In this microscope the stage and condenser rise together for focusing. The carriage joins them to the focus slide. x is measured from the middle plane, y back from the optical axis, z up from the bench, at parked height.

- Focus slide: 26 mm wide, front face at y = 50, from z = 64 to 131. Its foot ends the 5 mm fall on the base at z = 59 and must touch first.
- Arm behind: face at y = 58.
- Condenser rail: back 18 mm wide at y = 47, z = 64.5 to 119.
- Stage bed: flat underside at z = 131.5. A rack hangs under it from x = 31.5 outward.
- The condenser, 36 mm across, rises through the bed on the axis. Its wider mount reaches z = 120.5.
- Load: 15 N at the axis and a hand's 10 N as far forward as y = -74. The stage must stay still.
- 20,000 a year.

Two upright parts and a level one meet here, so the carriage is an upright channel with a shelf. Die casting in A380 gives that shape cheaply at 20,000 a year. Only the slide's seat, the rail's face and the shelf are milled.

The channel's 3 mm web lies between rail and slide, and two M3 screws clamp all three together. The channel is 0.1 mm wider than the slide. Three M2.5 set screws in the right cheek press the slide against the left one, so it can't shift.

The shelf is 6 mm thick. At its root, 38 mm wide, the moment is 10 x 121 + 15 x 47 = 1,915 N mm, and 1,915/(38 x 6²/6) gives about 8 MPa. Its middle is cored to about 3 mm, close to the web, and the thick sides take four M4 screws into the bed.

The shelf's front edge at y = 21 passes the condenser by 3 mm. The foot starts at z = 64.3, so the slide reaches the base first.

The part in build123d (millimetres):

```python
"""Carriage."""

from collections import namedtuple
from math import radians, tan
from build123d import *

X, Y, Z = Vector(1, 0, 0), Vector(0, 1, 0), Vector(0, 0, 1)
CUT = Mode.SUBTRACT
Drill = namedtuple("Drill", "at way d depth kind sink", defaults=("", 0))  # kind: "tap" or "ream"
Dovetail = namedtuple("Dovetail", "middle half wide narrow side flank", defaults=(1, 76))  # half width at the level "wide"; side: where its gib lies
PITCH = {2: 0.4, 2.5: 0.45, 3: 0.5, 4: 0.7, 5: 0.8, 20: 0.75, 25: 0.75}
STOCK = 0.5
ARM_W = 19
ARM_FRONT = 58
FOCUS_WAY = Dovetail(0, 13, 66, ARM_FRONT - 0.2, flank=60)
CARRIAGE_Z, CARRIAGE_Y, WEB_Y, SHELF_Z = 64, 47, 50, 125.5
BED_Z = 131.5
RAIL_WAY = Dovetail(0, 10, 43, CARRIAGE_Y)


def on(hole, sunk=0):
    """The place of a screw in a hole."""
    return Plane(Vector(hole.at) + hole.way * sunk, z_dir=-hole.way).location


RAIL_BOLTS = [Drill((0, RAIL_WAY.wide, z), Y, 3.4, 9, sink=6.9) for z in (69, 109)]
SIDE_TAPS = [Drill((ARM_W, 52.5, z), -X, 2.5, 8.5, "tap") for z in (73, 97, 121)]
BED_BOLTS = [Drill((x, y, SHELF_Z), Z, 4.5, 7) for x in (-25, 25) for y in (27, 39)]
CARRIAGE_HOLES = SIDE_TAPS + BED_BOLTS + [Drill((0, CARRIAGE_Y, h.at[2]), Y, 3.4, 4) for h in RAIL_BOLTS]


def outline(points):
    """A face within corners (u, v) or rounded corners (u, v, radius)."""
    with BuildSketch() as sketch:
        turning = sum(a[0] * b[1] - a[1] * b[0] for a, b in zip(points, points[1:] + points[:1]))
        Polygon(*[p[:2] for p in (points if turning > 0 else points[::-1])], align=None)
        for u, v, r in (p for p in points if len(p) == 3 and p[2]):
            fillet(sketch.vertices().sort_by_distance((u, v, 0))[0], r)
    return sketch.face()


def prism(points, start, end, plane=Plane.XY, draft=0):
    """An outline extruded from start to end; it narrows by draft."""
    with BuildPart() as part:
        with BuildSketch():
            add(outline(points))
        extrude(amount=abs(end - start), taper=draft)
    return (part.part if end > start else part.part.mirror(Plane.XY)).moved(plane.offset(start).location)


def block(u0, u1, v0, v1, start, end, r=0, draft=0, plane=Plane.XY):
    if draft < 0:  # it widens
        g = -abs(end - start) * tan(radians(draft))
        return block(u0 - g, u1 + g, v0 - g, v1 + g, end, start, r and r + g, -draft, plane)
    return prism([(u0, v0, r), (u1, v0, r), (u1, v1, r), (u0, v1, r)], start, end, plane, draft)


def revolved(points):
    with BuildPart() as part:
        with BuildSketch(Plane.XZ):
            add(outline(points))
        revolve(axis=Axis.Z)
    return part.part


def drill(holes):
    cuts = []
    for h in holes:
        pitch = PITCH[h.d] if h.kind == "tap" else 0
        r, deep = (h.d - pitch) / 2, h.depth + 2 * pitch
        mouth = [(h.sink / 2, 1), (h.sink / 2, 0), (r, r - h.sink / 2)] if h.sink else [(h.d / 2, h.d / 5)]
        points = [(0, mouth[0][1]), *mouth, (h.d / 2, -h.depth), (r, -h.depth), (r, -deep), (0, -deep - 0.6 * r)]
        cuts.append(revolved(list(dict.fromkeys(points))).moved(on(h)))
    if cuts:
        add(cuts, mode=CUT)


def carriage_casting():
    parting = CARRIAGE_Y - STOCK
    with BuildPart() as part:
        add(block(CARRIAGE_Z + 0.3, BED_Z + 0.9, -ARM_W, ARM_W, parting, ARM_FRONT - 0.5, 1, 1.5, Plane.ZX))
        add(block(50, 140, STOCK - FOCUS_WAY.half - 0.3, FOCUS_WAY.half - STOCK + 0.3, ARM_FRONT, WEB_Y + STOCK, 0, 3, Plane.ZX), mode=CUT)
        add(block(SHELF_Z - 0.9, BED_Z + 0.9, -30.5, 30.5, parting, 21, 1, 1, Plane.ZX))
        add(block(SHELF_Z + 3, 140, -16, 16, 20, parting - 3, 1, 2, Plane.ZX), mode=CUT)
    return part.part


with BuildPart() as part:
    add(carriage_casting())
    add([block(-40, 40, 0, 60, BED_Z, 140), block(-40, 40, 0, CARRIAGE_Y, 50, SHELF_Z)], mode=CUT)
    add(block(-FOCUS_WAY.half, FOCUS_WAY.half + 0.1, WEB_Y, 60, 50, 140), mode=CUT)
    drill(CARRIAGE_HOLES)

result = part.part
```
